The forearm joins the roll drive at the elbow to the bend drive at the wrist of a 200 kg robot arm. Datum: wrist centre, x along the roll axis to the elbow, y along the bend axis.

- Roll reducer: face at x = 885; register 200 mm across, 5 mm deep; eight M12 threads on a 270 mm circle, ±14° about the quarter points; a 10 mm dowel on the same circle, 135° from +y toward +z.
- Bend reducer: 212 mm flange on a seat at y = 135 that faces −y; 174 mm register reaching 38 mm toward +y; twelve M8 on 196 mm, and an 8 mm dowel among them, 15° from +x toward +z.
- Bend motor: 130 mm square, 220 mm long, parallel to y; 25 mm belt at 227.8 mm centres, ±2.5 mm for tension.
- The wrist swings ±95° about the bend axis and comes up to 132 mm toward the elbow; its hub's face lies at y = 98.
- Four cables, at most 9 mm thick, come in along x.
- The user's conduit runs outside: its clamp's plate takes two M8, 50 mm apart along z, on the −y side at x = 478.
- Load: 200 kg, 394 mm beyond the wrist centre, plus a 46 kg wrist; roll torque peaks at 3.4 kN m.
- Indoors; 200 a year; its weight burdens the elbow.

The weight hangs on the elbow, so I cast it in A356 and have it aged to T6. Sand cores form the hollow tube and the motor's pocket, and 200 a year doesn't ask for a metal mould.

The tube narrows to 170 mm, with a 12 mm wall. There payload and wrist bend it with about 2.3 kN m, and on a section modulus of 220 cm³ that is 10 MPa. It flares to 298 mm at the root, to reach the roll reducer's screws.

The head is scooped out to a single cheek at y = 100, which clears the wrist's hub by 2 mm. The motor lies across the head in an open pocket, and the belt runs in a shallow room on the far side. The motor's four slots give the ±2.5 mm for tension.

The tube runs into the head with its full wall and a 16 mm blend. Eight M12 hold 8 × 8.2 × 0.135 = 8.9 kN m by friction. Their seats are back-faced, because the flare leans over them.

CAD program (FreeCAD, mm):

```python
"""Forearm."""

import math
import FreeCAD as App
import Part
from FreeCAD import Vector


def plane(origin, x_dir, z_dir):
    x, z = Vector(*x_dir), Vector(*z_dir)
    return App.Placement(Vector(*origin), App.Rotation(x, z.cross(x), z, "ZXY"))


def near(y, x=0, z=0):
    """A face toward -y. Its sketch axes are x and z."""
    return plane((x, y, z), (1, 0, 0), (0, -1, 0))


def far(y, x=0, z=0):
    """A face toward +y. Its sketch axes are x and -z."""
    return plane((x, y, z), (1, 0, 0), (0, 1, 0))


def rear(x, y=0, z=0):
    """A face toward +x. Its sketch axes are y and z."""
    return plane((x, y, z), (0, 1, 0), (1, 0, 0))


def up(z, x=0, y=0):
    return plane((x, y, z), (1, 0, 0), (0, 0, 1))


def turned_by(face, angle):
    return face * App.Placement(Vector(0, 0, 0), App.Rotation(Vector(0, 0, 1), angle))


def rim(angle, r, y, x=0, z=0):
    """The outside of a drum that lies along y, at an angle round it."""
    c, s = polar(1, angle)
    return plane((x + r * c, y, z + r * s), (0, 1, 0), (c, 0, s))


def polar(r, angle):
    return r * math.cos(math.radians(angle)), r * math.sin(math.radians(angle))


def ring(r, count, first=0):
    return [polar(r, first + 360 * k / count) for k in range(count)]


def clusters(r, spread, middles=(30, 150, 270)):
    """Groups of holes; on a reducer there is one over each of the carrier's three posts."""
    return [polar(r, middle + a) for middle in middles for a in spread]


def grid(us, vs):
    return [(u, v) for u in us for v in vs]


class Holes:
    """Holes of one size that go in from a face. kind: through, reamed, tapped or tapped through."""

    def __init__(self, plane, at, d, depth, kind="through", fine=0):
        self.plane, self.at, self.d, self.depth, self.kind, self.fine = plane, at, d, depth, kind, fine

    @property
    def pitch(self):
        return self.fine or PITCHES[self.d]

    @property
    def drilled(self):
        """Depth of the tap drill's full diameter."""
        return self.tapped + (3 if self.kind == "tapped" else 2) * self.pitch

    @property
    def tapped(self):
        """How far the tap goes."""
        return self.depth + (0 if self.kind == "tapped" else 2) * self.pitch


class Seat:
    """A machined round recess below a face."""

    def __init__(self, plane, d, depth, lead_in=0.8):
        self.plane, self.d, self.depth, self.lead_in = plane, d, depth, lead_in


class Motor:
    def __init__(self, pilot, bolt_r):
        self.pilot, self.bolt_r = pilot, bolt_r


class Reducer:
    """A two-stage cycloidal unit. z = 0 is the face of the case's flange that is bolted down; the carrier looks along +z."""

    def __init__(self, flange_d, body_d, back, case_bolts, case_dowel):
        self.flange_d, self.body_d, self.back = flange_d, body_d, back
        self.case_bolts = case_bolts
        self.case_dowel = case_dowel  # diameter, radius, angle


def dowel_hole(face, dowel):
    """A blind hole for half of a dowel, below a joint face that lies as the reducer does."""
    d, r, angle = dowel
    return Holes(face, [polar(r, angle)], d, d + DOWEL_SUNK, "reamed")


def zero_hole(face):
    """Each axis has one on either side of its seam; a two-pin gauge enters both only at the axis's zero."""
    return Holes(face, [(0, 0)], *ZERO_HOLE, "reamed")


FOREARM_L = 1185
PITCHES = {3: 0.5, 4: 0.7, 5: 0.8, 6: 1, 8: 1.25, 10: 1.5, 12: 1.75, 16: 2, 24: 3}
CLEAR = {3: 3.4, 4: 4.5, 5: 5.5, 6: 6.6, 8: 9, 10: 11, 12: 13.5, 16: 17.5, 24: 26}
DOWEL_SUNK = 0.5
ZERO_HOLE = (6, 8)
CABLE_CLAMP_SCREWS = grid((-13, 13), (0,))
TUBE_CLAMP_SCREWS = grid((-14, 14), (0,))
POINT = 0.3  # a 118 degree drill's point, in diameters
WRIST_MOTOR = Motor(pilot=110, bolt_r=72.5)
ROLL_UNIT = Reducer(flange_d=298, body_d=200, back=5, case_bolts=clusters(135, (-14, 14), (0, 90, 180, 270)), case_dowel=(10, 135, 135))
BEND_UNIT = Reducer(flange_d=212, body_d=174, back=38, case_bolts=ring(98, 12), case_dowel=(8, 98, 15))
BELT_SEAL = (25, 40, 7)
CLAMP_PLATE_SCREWS = [(25, 0), (75, 0)]
ROLL_UNIT_X = -300
ROOT_X, ROOT_R, ROOT_T = FOREARM_L + ROLL_UNIT_X, 149, 37
TUBE, TUBE_WALL = [(365, 102), (470, 96), (535, 89), (600, 85), (680, 88), (745, 98), (800, 117), (848, 148)], 12  # x, radius
TUBE_BLEND = 16  # the tube runs on into the head with its full wall, and is blended into it all round
HEAD_L, HEAD_R, HEAD_Y, HEAD_DRAFT, CHEEK_Y = 340, 115, (-100, 225), 1, 100
SCOOP = [(136, CHEEK_Y, 12), (150, 66, 18), (272, 16, 110), (318, HEAD_Y[0], 45)]  # x, y
POCKET_X, POCKET_R, POCKET_FLOOR, RIM_BLEND = 155, 95, 164, 4
BELT_ROOM_R = 96
BELT_FLOOR = 186
CHEEK_POCKET = (116, 143, 114, 8)  # from this radius to this x, down to this y; its corners' radius
ROOT_POCKET = 26
ROOT_SEAT = (80, 4, 161)  # the root screws' seats are back-faced with a disc cutter: its diameter and width, and how far from the axis it stops
ROOT_SEAT_FACE, ROOT_SEATS = rear(ROOT_X - ROOT_T), [polar(ROOT_SEAT[2], math.degrees(math.atan2(v, u))) for u, v in ROLL_UNIT.case_bolts]
BEND_UNIT_Y, BEND_MOTOR_Y = 135, 160
BELT_CENTRES = 227.77
BELT_TAKE_UP, MOTOR_SLOT, SLOT_SEAT = 2.5, 10, (20, 1.5)  # the bend motor slides so far each way; its slots' width; width and depth of their spot faces
BEND_MOTOR_SCREWS, BEND_MOTOR_PAD = ring(WRIST_MOTOR.bolt_r, 4, 45), (126, 161)  # pad: across flats and corners
COVER_SCREW_R = 104
COVER_SCREWS = [(x + u, v) for x, middle in ((0, 180), (HEAD_L, 0)) for u, v in clusters(COVER_SCREW_R, (-90, -30, 30, 90), (middle,))] + grid((HEAD_L / 2,), (-COVER_SCREW_R, COVER_SCREW_R))
FOREARM_CLAMP, FOREARM_CLAMP_BOSS = (478, -106, 58), (40, 60, 92)
TUBE_CLAMP_FACE, TUBE_CLAMP_BOSS = turned_by(near(56, 520), -90), (48, 28, 39)  # the boss runs through the tube's wall
POCKET_CLAMP_FACE, POCKET_CLAMP_BOSS = turned_by(near(-4, 330, -72), -90), (54, 22, 24)
BEND_MOTOR_FACE, SLOT_FACE = near(BEND_MOTOR_Y, BELT_CENTRES), far(BELT_FLOOR, BELT_CENTRES)
BEND_MOTOR_BORE = WRIST_MOTOR.pilot + 2 * BELT_TAKE_UP + 1
FOREARM_SEATS = {
    "near": [Seat(near(CHEEK_Y), BEND_UNIT.flange_d + 3, BEND_UNIT_Y - CHEEK_Y),
             Seat(near(BEND_UNIT_Y), BEND_UNIT.body_d, BEND_UNIT.back + 2)],
    "far": [Seat(far(BELT_FLOOR), BELT_SEAL[1], BELT_SEAL[2] + 0.5), Seat(far(BELT_FLOOR - BELT_SEAL[2] - 0.5), 30, 3.5, 0),
            Seat(SLOT_FACE, BEND_MOTOR_BORE, BELT_FLOOR - BEND_MOTOR_Y + 4, 0)],
    "root": [Seat(rear(ROOT_X), ROLL_UNIT.body_d, ROLL_UNIT.back + 1)],
}
FOREARM_HOLES = {
    "root": Holes(rear(ROOT_X), ROLL_UNIT.case_bolts, CLEAR[12], ROOT_T),
    "reducer": Holes(near(BEND_UNIT_Y), BEND_UNIT.case_bolts, 8, 20, "tapped"),
    "drain": Holes(rim(120, HEAD_R - 3, BEND_UNIT_Y + BEND_UNIT.back + 1), [(0, 0)], 10, HEAD_R - 3 - BEND_UNIT.body_d / 2, "tapped through", 1),
    "inspection": Holes(rim(230, HEAD_R - 2, 120), [(0, 0)], 10, HEAD_R - 1 - (BEND_UNIT.flange_d + 3) / 2, "tapped through", 1),  # into the dry recess round the reducer
    "cover": Holes(far(HEAD_Y[1]), COVER_SCREWS, 5, 13, "tapped"),
    "clamp plate": Holes(turned_by(near(FOREARM_CLAMP[1], FOREARM_CLAMP[0], FOREARM_CLAMP[2]), -90), CLAMP_PLATE_SCREWS, 8, 16, "tapped"),
    "tube clamp": Holes(TUBE_CLAMP_FACE * App.Placement(Vector(0, 0, -TUBE_CLAMP_BOSS[2]), App.Rotation(Vector(1, 0, 0), 180)), TUBE_CLAMP_SCREWS, CLEAR[5], TUBE_CLAMP_BOSS[2]),
    "pocket clamp": Holes(POCKET_CLAMP_FACE, CABLE_CLAMP_SCREWS, 4, 13, "tapped"),
    "roll dowel": dowel_hole(rear(ROOT_X), ROLL_UNIT.case_dowel),
    "bend dowel": dowel_hole(near(BEND_UNIT_Y), BEND_UNIT.case_dowel),
    "roll zero": zero_hole(far(ROOT_R, ROOT_X - ROOT_T / 2)),
    "bend zero": zero_hole(rim(90, HEAD_R - 2.5, 168)),
}


def outline(corners):
    """A closed wire through (u, v) corners; a third number rounds that corner."""
    points = [Vector(c[0], c[1], 0) for c in corners]
    count = len(points)
    arcs, ends = [], []
    for k, p in enumerate(points):
        if len(corners[k]) > 2:
            radius = corners[k][2]
            a = (points[k - 1] - p).normalize()
            b = (points[(k + 1) % count] - p).normalize()
            half = a.getAngle(b) / 2
            reach = radius / math.tan(half)
            middle = p + (a + b).normalize() * (radius / math.sin(half) - radius)
            start, end = p + a * reach, p + b * reach
            arcs.append(Part.Arc(start, middle, end).toShape())
            ends.append((start, end))
        else:
            arcs.append(None)
            ends.append((p, p))
    edges = []
    for k in range(count):
        if arcs[k]:
            edges.append(arcs[k])
        edges.append(Part.LineSegment(ends[k][1], ends[(k + 1) % count][0]).toShape())
    return Part.Wire(edges)


def oblong(w, h, radius):
    return outline([(-w / 2, -h / 2, radius), (w / 2, -h / 2, radius), (w / 2, h / 2, radius), (-w / 2, h / 2, radius)])


def stadium(length, r):
    """Round about the origin and about (length, 0)."""
    a, b, c, d = Vector(0, -r, 0), Vector(length, -r, 0), Vector(length, r, 0), Vector(0, r, 0)
    return Part.Wire([
        Part.LineSegment(a, b).toShape(),
        Part.Arc(b, Vector(length + r, 0, 0), c).toShape(),
        Part.LineSegment(c, d).toShape(),
        Part.Arc(d, Vector(-r, 0, 0), a).toShape(),
    ])


def extruded(face, wire, amount):
    """A prism on a sketch that lies on a face; a negative amount goes down into the face."""
    return Part.Face(wire).extrude(Vector(0, 0, amount)).transformed(face.toMatrix())


def discs(face, d, depth, at):
    """Round cutters that go down from a face."""
    return [Part.makeCylinder(d / 2, depth, Vector(u, v, -depth)).transformed(face.toMatrix()) for u, v in at]


def motor_slots(width, depth):
    cutters = []
    for u, v in BEND_MOTOR_SCREWS:
        place = SLOT_FACE * App.Placement(Vector(u - BELT_TAKE_UP, v, 0), App.Rotation())
        cutters.append(extruded(place, stadium(2 * BELT_TAKE_UP, width / 2), -depth))
    return cutters


def cut_square(side, corners, depth):
    """A square whose corners are turned off."""
    square = Part.makeBox(side, side, depth, Vector(-side / 2, -side / 2, -depth))
    return square.common(Part.makeCylinder(corners / 2, depth, Vector(0, 0, -depth)))


def lathed(profile):
    """A half section of (radius, z) corners, revolved about z."""
    points = [Vector(r, 0, z) for r, z in profile]
    return Part.Face(Part.makePolygon(points + points[:1])).revolve(Vector(0, 0, 0), Vector(0, 0, 1), 360)


def hole_cutters(*patterns):
    """The room that each hole takes. Threads are plain, at the major diameter."""
    cutters = []
    for h in patterns:
        r = h.d / 2
        profile = [(0, 0), (r, 0)]
        if "tapped" in h.kind:
            core = r - h.pitch / 2
            profile += [(r, -h.tapped), (core, -h.tapped), (core, -h.drilled), (0, -h.drilled - 2 * POINT * core)]
        elif h.kind == "reamed":
            profile += [(r, -h.depth), (r - 0.1, -h.depth), (r - 0.1, -h.depth - 0.5), (0, -h.depth - 0.5 - POINT * (h.d - 0.2))]
        else:
            profile += [(r, -h.depth), (0, -h.depth)]
        cutter = lathed(profile)
        for u, v in h.at:
            place = h.plane * App.Placement(Vector(u, v, 0), App.Rotation())
            cutters.append(cutter.transformed(place.toMatrix()))
    return cutters


def seat_cutters(seats):
    """The room of each seat."""
    cutters = []
    for s in seats:
        r = s.d / 2
        mouth = [(r + s.lead_in, 0), (r, -s.lead_in)] if s.lead_in else [(r, 0)]
        cutters.append(lathed([(0, 0), *mouth, (r, -s.depth), (0, -s.depth)]).transformed(s.plane.toMatrix()))
    return cutters


def forearm_tube(wall, end):
    """The flared tube, or with a wall its bore, from the head to the x given."""
    rows = [(r - wall * (1 + max(0, x - 745) / 60), x) for x, r in TUBE]
    if wall:
        rows = rows[:-2] + [(90, 830)]
    points = [Vector(r, 0, x) for r, x in rows]
    flare = Part.BSplineCurve()
    flare.interpolate(points)
    rest = Part.makePolygon([points[-1], Vector(90 if wall else ROOT_R, 0, end), Vector(0, 0, end), Vector(0, 0, rows[0][1]), points[0]])
    profile = Part.Face(Part.Wire([flare.toShape()] + rest.Edges))
    return profile.revolve(Vector(0, 0, 0), Vector(0, 0, 1), 360).transformed(rear(0).toMatrix())


def make_forearm():
    lean = math.tan(math.radians(HEAD_DRAFT))
    near_y, far_y = HEAD_Y
    # drafted both ways from the tube's middle plane, blended into the tube, then scooped out for the wrist
    sections = [stadium(HEAD_L, HEAD_R - abs(y) * lean).transformed(near(y).toMatrix()) for y in (far_y, 0, near_y - 2 * TUBE_BLEND)]
    head = Part.makeLoft(sections, True, True).fuse(forearm_tube(0, ROOT_X))
    # the tube leaves the head's round end between these x
    seam = [e for e in head.Edges if all(HEAD_L + 50 < v.X < HEAD_L + HEAD_R + 5 for v in e.Vertexes)]
    head = head.makeFillet(TUBE_BLEND, seam)
    corners = [(-2 * HEAD_R, CHEEK_Y), *SCOOP, (2 * HEAD_L, near_y), (2 * HEAD_L, 2 * near_y), (-2 * HEAD_R, 2 * near_y)]
    scoop = extruded(up(-2 * HEAD_R), outline(corners), 4 * HEAD_R)
    head = head.cut(scoop)
    # the scoop's rim, without the lines across its floor
    edge_of_scoop = []
    for e in head.Edges:
        if e.BoundBox.XLength > 1:
            middle = e.valueAt((e.FirstParameter + e.LastParameter) / 2)
            if scoop.distToShape(Part.Vertex(middle))[0] < 0.01:
                edge_of_scoop.append(e)
    forearm = head.makeFillet(RIM_BLEND, edge_of_scoop)

    x, y, z = FOREARM_CLAMP
    w, deep, h = FOREARM_CLAMP_BOSS
    spread = deep * math.tan(math.radians(2))
    foot = oblong(w + 2 * spread, h + 2 * spread, 6 + spread)
    foot.translate(Vector(0, 0, -deep))
    boss = Part.makeLoft([oblong(w, h, 6), foot], True, True)
    forearm = forearm.fuse(boss.transformed(near(y, x, z - 50).toMatrix()))
    # bore, motor pocket with its pad, belt room, and the pockets of the root screws
    forearm = forearm.cut(forearm_tube(TUBE_WALL, ROOT_X + 1))
    pocket = [(POCKET_X, -POCKET_R, 14), (HEAD_L + POCKET_R, -POCKET_R, POCKET_R - 1), (HEAD_L + POCKET_R, POCKET_R, POCKET_R - 1), (POCKET_X, POCKET_R, 14)]
    forearm = forearm.cut(extruded(near(POCKET_FLOOR), outline(pocket), POCKET_FLOOR - near_y + 5))
    forearm = forearm.fuse(cut_square(*BEND_MOTOR_PAD, 10).transformed(BEND_MOTOR_FACE.toMatrix()))
    forearm = forearm.cut(extruded(near(BELT_FLOOR), stadium(HEAD_L, BELT_ROOM_R), BELT_FLOOR - far_y - 1))
    ring_r, wall_x, floor_y, corner_r = CHEEK_POCKET
    side = BELT_ROOM_R - 1
    ring_x = math.sqrt(ring_r ** 2 - side ** 2)
    a, b, c, d = Vector(ring_x, -side, 0), Vector(wall_x, -side, 0), Vector(wall_x, side, 0), Vector(ring_x, side, 0)
    wire = Part.Wire([
        Part.LineSegment(a, b).toShape(),
        Part.LineSegment(b, c).toShape(),
        Part.LineSegment(c, d).toShape(),
        Part.Arc(d, Vector(ring_r, 0, 0), a).toShape(),
    ])
    cheek_pocket = Part.Face(wire).extrude(Vector(0, 0, BELT_FLOOR + 1 - floor_y))
    cheek_pocket = cheek_pocket.makeFillet(corner_r, [e for e in cheek_pocket.Edges if e.BoundBox.ZLength > 1])
    forearm = forearm.cut(cheek_pocket.transformed(near(BELT_FLOOR + 1).toMatrix()))
    forearm = forearm.cut(discs(ROOT_SEAT_FACE, ROOT_POCKET, 60, ROLL_UNIT.case_bolts))
    # bosses of the two cable clamps
    for face, (w, h, deep) in ((TUBE_CLAMP_FACE, TUBE_CLAMP_BOSS), (POCKET_CLAMP_FACE, POCKET_CLAMP_BOSS)):
        forearm = forearm.fuse(extruded(face, oblong(w, h, 4), -deep))
    for seats in FOREARM_SEATS.values():
        for cutter in seat_cutters(seats):
            forearm = forearm.cut(cutter)
    forearm = forearm.cut(hole_cutters(*FOREARM_HOLES.values()))
    # the root screws' seats, and the slots in which the motor is drawn back to tension the belt
    forearm = forearm.cut(discs(ROOT_SEAT_FACE, ROOT_SEAT[0], ROOT_SEAT[1], ROOT_SEATS))
    forearm = forearm.cut(motor_slots(MOTOR_SLOT, BELT_FLOOR - BEND_MOTOR_Y))
    forearm = forearm.cut(motor_slots(*SLOT_SEAT))
    return forearm.removeSplitter()


result = make_forearm()
Part.show(result)
```
